The water tank of a spraying drone hangs between two flat hangers. This part runs through the tank and ties them together. Distances are from the tank's middle, the same to both sides.

- The tank has a dry cross tunnel, 11 mm wide at its mouths and 8 mm in the middle.
- A spacer sits in each mouth: 6.1 mm bore, closed from 70.5 to 74.5 mm by a floor with a 4.1 mm hole.
- Each hanger lies against it, from 74.5 to 77.5 mm, with a 4.5 mm hole.
- An M4 cap nut follows; its hole is 4.8 mm deep.
- The nuts must grip hanger and spacer firmly, without squeezing the plastic tank.
- A hard landing loads the tank with 65 N.
- It gets wet. Output: 40 a year.

The nuts need something hard to pull against that isn't the tank. The bar therefore has a shoulder at each end: a 6 mm body that stops at 70.5 mm, then an M4 stud. Each nut clamps 4 mm of spacer and 3 mm of hanger on that shoulder, and the tank stays free of the clamping force.

The studs are 11.2 mm long. They reach 4.2 mm into the cap nuts and stop 0.6 mm before the bottom, so the nut tightens on the hanger and not on the stud's end. A 3 mm neck, 1.5 mm long, lets the thread run out before the shoulder.

The 6 mm body passes the tunnel's 8 mm waist. I turn the studs on drawn bar of stainless 303, which cuts well and resists water. Half the landing load, 4 mm from the hanger, gives about 50 MPa in the neck.

CAD program (CadQuery, mm):

```python
"""Tie bar."""

import cadquery as cq

RAIL_Y = 77.5
HANGER_T = 3
TIE_D, TIE_HALF, TIE_STUD, SPACER_FLOOR = 6, RAIL_Y - HANGER_T, 11.2, 4
TIE_SHOULDER = TIE_HALF - SPACER_FLOOR
_end = [(TIE_D / 2, TIE_SHOULDER - 0.3), (TIE_D / 2 - 0.2, TIE_SHOULDER), (1.5, TIE_SHOULDER), (1.5, TIE_SHOULDER + 1.5), (2, TIE_SHOULDER + 1.5),
        (2, TIE_SHOULDER + TIE_STUD - 0.5), (1.5, TIE_SHOULDER + TIE_STUD), (0, TIE_SHOULDER + TIE_STUD)]
TIE_PROFILE = _end + [(r, -z) for r, z in reversed(_end)]


def spun(profile):
    """A half section of (radius, z), revolved."""
    return cq.Workplane("XZ").polyline(profile).close().revolve(360, (0, 0, 0), (0, 1, 0))


result = spun(TIE_PROFILE)
```
